One side of a hexagonal electrical cabinet under the moving cockpit of an indoor ride, holding the mains inlet and an emergency stop. The attendant's own stop is on a pendant at the barrier, outside the cockpit's reach. Heights are from the floor, x from the panel's middle, seen from outside.

- Outer face 510 mm from the cabinet's middle, upright from the base at 101 to 269 mm, then leaning in to 436 mm out at 394 mm high.
- Equal neighbours join at both sides, at 120 degrees in plan.
- An M6 screw comes up through the base, 491 mm from the middle.
- A 3 mm ledge supports the top edge from below; the lid's edge lies 409.5 mm from the middle, flush on top.
- Breaker centred at x = −25, height 205: front 35 × 44 mm, two M4 screws 66 mm apart vertically.
- M16 cord gland at x = 66, height 202.
- A 22 mm stop button, easy to strike from above.
- 120 a year.

One sheet can make wall, slope, top rim and foot, so I laser-cut it from 1.52 mm DC01 and fold it three times to a 2 mm inside radius. Each side edge is held back 0.89 mm on wall and slope, which leaves a narrow seam to weld to the neighbour.

The rim turns in 25 mm over the ledge and stops 1.5 mm short of the lid. The foot turns in 30 mm and has an 8.7 mm hole for a clinch nut, so that nobody has to hold a loose nut there while the screw comes from below.

The stop button's 22.3 mm hole is in the slope, which leans back about 31 degrees and so tilts the button up. It lies 199 mm left of the middle, away from breaker and cord. The breaker's window is 37 × 46 mm, 1 mm clear all round, and the gland's hole is 16.4 mm.

The button is too low to strike easily from above. Its centre is 91 mm up the slope, so 269 + 91 × cos 30.6° = 347 mm above the floor, about 250 mm below the 600 mm from which a hand-operated emergency stop should be mounted. A standing person would have to stoop in among the moving legs. The cabinet is only 394 mm high, so no other place on it will do: during a ride the stop to use must be the pendant's, hung on the barrier 0.6 to 1.7 m up, and this button is only for work at the cabinet while the ride is parked. I've asked the pendant's designer to put that height in the mounting instructions. The need for a button that is easy to strike from above stays unmet on this panel, so the lead engineer has to choose: accept this one for parked work only, or add a fixed stop in series with it, on a post outside the cockpit's reach and at least 600 mm up.

The part in build123d (millimetres):

```python
"""Stop panel."""

import math
from build123d import *

THIN = 1.52
SHEET = 1.9
SKIN = 3.04
PLATE = 4.76
BEND_R = {THIN: 2, SHEET: 2, SKIN: 3.5, PLATE: 5}
CLEAR = {3: 3.4, 4: 4.5, 5: 5.5, 6: 6.6, 8: 9, 10: 11, 20: 21}
TAN30 = math.tan(math.radians(30))
FLOOR_GAP = 60
RAIL = 38.1
SKIN_UNDER = FLOOR_GAP + RAIL
BASE_TOP = SKIN_UNDER + SKIN
CAB_WALL, CAB_CROWN, CAB_WAIST, CAB_TOP = 510, 436, 269, 394
CAB_RIM, CAB_FOOT, CAB_SCREW_AT, SEAM = 25, 30, 491, 0.89
CLINCH_HOLE = 8.7  # for M6 self-clinching nuts
STOP_AT, STOP_HOLE = (-199, 91), 22.3  # 22 mm button to IEC 60947-5-1
GLAND_AT, BREAKER_AT, BREAKER_WINDOW, BREAKER_HOLES = (66, 202), (-25, 205), (37, 46), 66
GLAND_HOLE = 16.4  # for M16 glands


def both_sides(half):
    """An outline that is symmetric about x = 0, from the corners of its right half."""
    return [*half, *[(-p[0], *p[1:]) for p in reversed(half)]]


WALL_PLANE = Plane((0, -CAB_WALL, 0), x_dir=(1, 0, 0), z_dir=(0, -1, 0))
SLOPE_PLANE = Plane((0, -CAB_WALL, CAB_WAIST), x_dir=(1, 0, 0), z_dir=(0, CAB_WAIST - CAB_TOP, CAB_WALL - CAB_CROWN))


def spread(at, holes):
    return [(at[0] + x, at[1] + y) for x, y in holes]


BREAKER_SCREWS = spread(BREAKER_AT, [(0, -BREAKER_HOLES / 2), (0, BREAKER_HOLES / 2)])


def flat_face(corners):
    return Face(Wire.make_polygon([Vector(p) for p in corners]))


def fold(faces, t, outward):
    """Adds folded sheet of thickness t behind flat outside faces. Each is (corners, the number of the face that it is bent from)."""
    r = BEND_R[t]
    outlines = [[Vector(p) for p in corners] for corners, _ in faces]
    normals, bends = [Vector(outward).normalized()], []

    def trimmed(outline, at, inward):
        kept = []
        for a, b in zip(outline, outline[1:] + outline[:1]):
            u, v = (a - at).dot(inward), (b - at).dot(inward)
            kept += [a] * (u >= 0) + ([a + (b - a) * (u / (u - v))] if u * v < 0 else [])
        return kept

    def into(outline, at, along):
        away = sum(outline, Vector()) / len(outline) - at
        return (away - along * away.dot(along)).normalized()

    for k, (corners, parent) in enumerate(faces[1:], 1):
        normal = normals[parent]
        a, b = [p for p in outlines[k] if abs((p - outlines[parent][0]).dot(normal)) < 1e-6]
        back, on = into(outlines[parent], a, (b - a).normalized()), into(outlines[k], a, (b - a).normalized())
        along = back.cross(normal)
        normals.append(on.cross(along))
        angle = normal.get_angle(normals[k])
        radius = r + t if on.dot(normal) < 0 else -r
        setback = abs(radius) * math.tan(math.radians(angle / 2))
        outlines[parent], outlines[k] = trimmed(outlines[parent], a + back * setback, back), trimmed(outlines[k], a + on * setback, on)
        bends.append((parent, k, a, back, on, along, setback, angle, radius))
    for outline, normal in zip(outlines, normals):
        extrude(flat_face(outline), t, dir=-normal)
    for parent, k, a, back, on, along, setback, angle, radius in bends:
        spans = [[(p - a).dot(along) for p in outlines[i] if abs((p - a).dot(way) - setback) < 1e-6] for i, way in ((parent, back), (k, on))]
        ends = [a + back * setback + along * s for s in (max(map(min, spans)), min(map(max, spans)))]
        inward = -normals[parent]
        section = flat_face([*ends, ends[1] + inward * t, ends[0] + inward * t])
        add(Solid.revolve(section, angle, Axis(ends[0] + inward * radius, normals[parent].cross(normals[k]))))


def pierce(plane, points, d, depth):
    """Round holes that go into the plane."""
    with Locations(*[plane.location * Pos(x, y) for x, y in points]):
        Cylinder(d / 2, depth, align=(Align.CENTER, Align.CENTER, Align.MAX), mode=Mode.SUBTRACT)


def level(z, up=1):
    return Plane((0, 0, z), x_dir=(1, 0, 0), z_dir=(0, 0, up))


def cabinet_panel():
    """Wall, slope, rim and foot, drawn facing -y. The cabinet's middle is at x = y = 0, the floor at z = 0."""
    def band(a, b, gap):
        return both_sides([(y * TAN30 - gap, -y, z) for y, z in (a, b)])

    floor, waist, crown = (CAB_WALL, BASE_TOP), (CAB_WALL, CAB_WAIST), (CAB_CROWN, CAB_TOP)
    fold([(band(floor, waist, SEAM), None), (band(waist, crown, SEAM), 0), (band(crown, (CAB_CROWN - CAB_RIM, CAB_TOP), SEAM / 2), 1),
          (band(floor, (CAB_WALL - CAB_FOOT, BASE_TOP), SEAM / 2), 0)], THIN, (0, -1, 0))
    pierce(level(BASE_TOP + THIN), [(0, -CAB_SCREW_AT)], CLINCH_HOLE, THIN)


with BuildPart() as panel:
    cabinet_panel()
    pierce(SLOPE_PLANE, [STOP_AT], STOP_HOLE, THIN)
    pierce(WALL_PLANE, [GLAND_AT], GLAND_HOLE, THIN)
    pierce(WALL_PLANE, BREAKER_SCREWS, CLEAR[4], THIN)
    with BuildSketch(WALL_PLANE):
        with Locations(BREAKER_AT):
            RectangleRounded(*BREAKER_WINDOW, 1)
    extrude(amount=-THIN, mode=Mode.SUBTRACT)

result = panel.part
```
